The base of a shaker's platform, which orbits at 1 mm radius, 3,000 rpm (99 m/s², 42 N). 1,000 a year. Datum: crank bearing's axis, carrier's underside; mm.

- Crank bearing, 16 x 5, from 0 to 5, pushed up with 25 N.
- Three idler bearings, 13 x 5, from 1 to 6, at (±44, −26) and (0, 29.5). They hold the carrier down and stop it turning; their lower mates float.
- Two latch arms, 44 wide, on 4 mm shoulder screws along y at x ±65.5, height −5.5. Shut, they stop against faces at x ±66.5; open 14°, their tails stop at height 0.
- Six springs, 7 across, 25 N each, pushing up at height 5: (±56.5, ±15.5), (56.5, ±5.5).
- Four hot-plate tabs, stems 5, ends at 4.2, at (±37, ±38.5), M2.5 screws from below.
- Frame: lies on top at 6; inside 133.3 x 85.8, lower edge at 0.
- Heater's lead, 4.2 across, along x: held at (28, 28.9), height 3, by a cable tie round the window's edge. The frame covers the tie's slot, so the tie is laid first.
- Rotor: 1.3 below, radius 23.

Every gram here shakes at 99 m/s², so the carrier is aluminium 6061-T6, milled from plate and black anodised. It measures 133 x 85 mm, to fit inside the frame.

- 6 mm is the 5 mm bearings plus a 1 mm lip. The crank bearing pushes up, so its lip is on top; the idlers hold down, so theirs are below.
- The idler seats are bored in one set-up, only 0.02 mm over the bearings, because they decide where the floating lower bearings settle.
- Three windows remove 22,800 mm³, about 62 g. That saves 6 N of shaking force.
- Four lugs reach 9 mm down to carry the arms' pivots, with 0.2 mm of play beside each arm. Outside the plate's ends they stop 1 mm below the frame.
- The end faces and the underside serve as the arms' stops.
- Spring pockets, 7.6 mm wide and 5 mm deep, leave a 1 mm roof.
- Sockets 1.8 mm deep centre the tabs' stems.

The model, in FreeCAD:

```python
"""Carrier."""

import FreeCAD as App
import Part
from FreeCAD import Vector

IDLERS = [(-44, -26), (44, -26), (0, 29.5)]
IDLER_BEARING, CRANK_BEARING, BEARING_H = (6, 8.2, 13), (8, 10.6, 16), 5  # 686 and 688: bore, inner ring, outside
SEAT_PLAY = 0.02  # for retaining compound
CARRIER_Z = 55
UPPER_BEARING_Z = CARRIER_Z + 1
TIE_SLOT = (7, 3.4)
CARRIER_TIE_SLOT = (28, 35.5)
CARRIER_TIE_Y = 31
TIE_BAR_H = 4
CARRIER_L, CARRIER_W, CARRIER_T = 133, 85, 6
WINDOWS = [(-31.5, 13, 37, 36), (31.5, 13, 37, 36), (0, -24, 60, 20)]
PLATE_W = 77
TABS = [(i * 37, j * PLATE_W / 2) for i in (-1, 1) for j in (-1, 1)]
TAB_STEM_D = 5
TAB_SOCKET = 1.8
PIVOT_X = 65.5
PIVOT_Z = 49.5
PIVOT = (3, 4.5, 4, 6.1, 7, 1.8)  # DIN 923 M3 x 6
PIVOT_BORE = PIVOT[2] + 0.03
ARM_W = 44
ARM_OUT = 3.5
ARM_FOOT = -3.5
SPRING_X = -9
SPRING_Z = 0
SPRING_YS = (15.5, 5.5)
SPRING_SEAT_D = 7.6
SPRING_L = 10.5
LUG_Y, LUG_W, LUG_TOP = ARM_W / 2 + 0.2, 5.3, 54
SIDES = (-1, 1)
SPRINGS = [(i * (PIVOT_X + SPRING_X), j * y) for i, ys in ((-1, SPRING_YS[:1]), (1, SPRING_YS)) for y in ys for j in SIDES]
ALONG_Y = Vector(0, 1, 0)


def holes(points, d, z0, z1):
    return [Part.makeCylinder(d / 2, z1 - z0, Vector(x, y, z0)) for x, y in points]


def block(x0, x1, y0, y1, z0, z1, r=0):
    """A pad or pocket drawn at z0 and extruded to z1."""
    body = Part.makeBox(abs(x1 - x0), abs(y1 - y0), z1 - z0, Vector(min(x0, x1), min(y0, y1), z0))
    if r:
        upright = [e for e in body.Edges if abs(e.tangentAt(e.FirstParameter).z) > 0.9]
        body = body.makeFillet(r, upright)
    return body


def pad(length, width, z0, z1, r=0, at=(0, 0)):
    return block(at[0] - length / 2, at[0] + length / 2, at[1] - width / 2, at[1] + width / 2, z0, z1, r)


plate = pad(CARRIER_L, CARRIER_W, 0, CARRIER_T, 3)
lugs = []
for i in SIDES:
    for j in SIDES:
        y0, y1, foot = j * LUG_Y, j * (LUG_Y + LUG_W), PIVOT_Z + ARM_FOOT - CARRIER_Z
        lugs.append(block(i * (PIVOT_X - ARM_OUT), i * CARRIER_L / 2, y0, y1, foot, 0))
        lugs.append(block(i * PIVOT_X, i * (PIVOT_X + ARM_OUT), y0, y1, foot, LUG_TOP - CARRIER_Z))
carrier = plate.multiFuse(lugs).removeSplitter()

cuts = [
    Part.makeCylinder(PIVOT_BORE / 2, 2 * CARRIER_W, Vector(i * PIVOT_X, -CARRIER_W, PIVOT_Z - CARRIER_Z), ALONG_Y)
    for i in SIDES
]
for points, (_, _, outside), z in ((IDLERS, IDLER_BEARING, UPPER_BEARING_Z - CARRIER_Z), ([(0, 0)], CRANK_BEARING, 0)):
    cuts += holes(points, outside + SEAT_PLAY, z, z + BEARING_H)
    cuts += holes(points, outside - 2.4, 0, CARRIER_T)
cuts += holes(SPRINGS, SPRING_SEAT_D, 0, PIVOT_Z + SPRING_Z + SPRING_L - CARRIER_Z)
cuts += holes(TABS, 2.9, 0, CARRIER_T)
cuts += holes(TABS, TAB_STEM_D + 0.1, CARRIER_T - TAB_SOCKET, CARRIER_T)
for x, y, length, width in WINDOWS:
    cuts.append(pad(length, width, 0, CARRIER_T, 5, at=(x, y)))
cuts.append(pad(*TIE_SLOT, 0, CARRIER_T, 1.65, at=CARRIER_TIE_SLOT))
cuts.append(pad(TIE_SLOT[0], 12, TIE_BAR_H, CARRIER_T, 1.65, at=(CARRIER_TIE_SLOT[0], CARRIER_TIE_Y)))  # the tie lies here before the frame goes on
for tool in cuts:
    carrier = carrier.cut(tool)

result = carrier.removeSplitter()
Part.show(result)
```
